Behind a floor scrubber trails a squeegee that swings 30° to each side about a vertical pin. This part links that pin to the squeegee's roll bearing. From the pin's axis rearward: the pin has a 30 mm shank; a 20 mm stop pin stands 110 mm behind it; a 50 mm bearing sleeve lies lengthwise underneath and ends at 245 mm; the squeegee's own carrier begins at 248 mm, at the same height. Two ribs, 6 mm thick and 32 mm deep, run along the underside with their inner faces 25 mm from the centre line, and a fixed plate passes 15 mm above that underside. A person may stand on the raised blade, 380 mm behind the pin, with 800 N. Dirty water runs over it. Yearly need: 60.

At the pin, 800 N × 380 mm makes 304 Nm. A plain plate of 80 × 8 mm would see about 356 MPa, well past the yield of stainless 304. With the two ribs below it, the plate becomes the top flange of a deeper beam, and the stress at the pin hole falls to about 70 MPa.

So the part can stay flat: 8 mm stainless, laser-cut, 80 mm wide and 281 mm long. The width leaves 9 mm outside each rib for a weld. The thickness leaves 7 mm of air under the fixed plate.

The holes are 0.3 mm larger than the pins, which are welded in. The plate runs 36 mm past the swing pin in front, with 20 mm corners, and ends 3 mm short of the carrier so that the squeegee can roll.

The model, in CadQuery:

```python
"""Swing arm. y runs rearward, and the swing pin's axis is at y = 60; the underside is z = 0."""

import cadquery as cq

SWING_Y = 60
SWING_STOP = 110
STOP_PIN_D = 20
SWING_ARM_T = 8
SWING_PIN_D = 30
ROLL_Y = 305

result = (
    cq.Workplane("XY", origin=(0, SWING_Y - 36, 0))
    .box(80, ROLL_Y - (SWING_Y - 36), SWING_ARM_T, centered=(True, False, False))
    .edges("|Z and <Y")
    .fillet(20)
    .edges("|Z and >Y")
    .fillet(5)
    .faces(">Z")
    .workplane(origin=(0, 0, 0))
    .pushPoints([(0, SWING_Y)])
    .hole(SWING_PIN_D + 0.3)
    .faces(">Z")
    .workplane(origin=(0, 0, 0))
    .pushPoints([(0, SWING_Y + SWING_STOP)])
    .hole(STOP_PIN_D + 0.3)
)
```
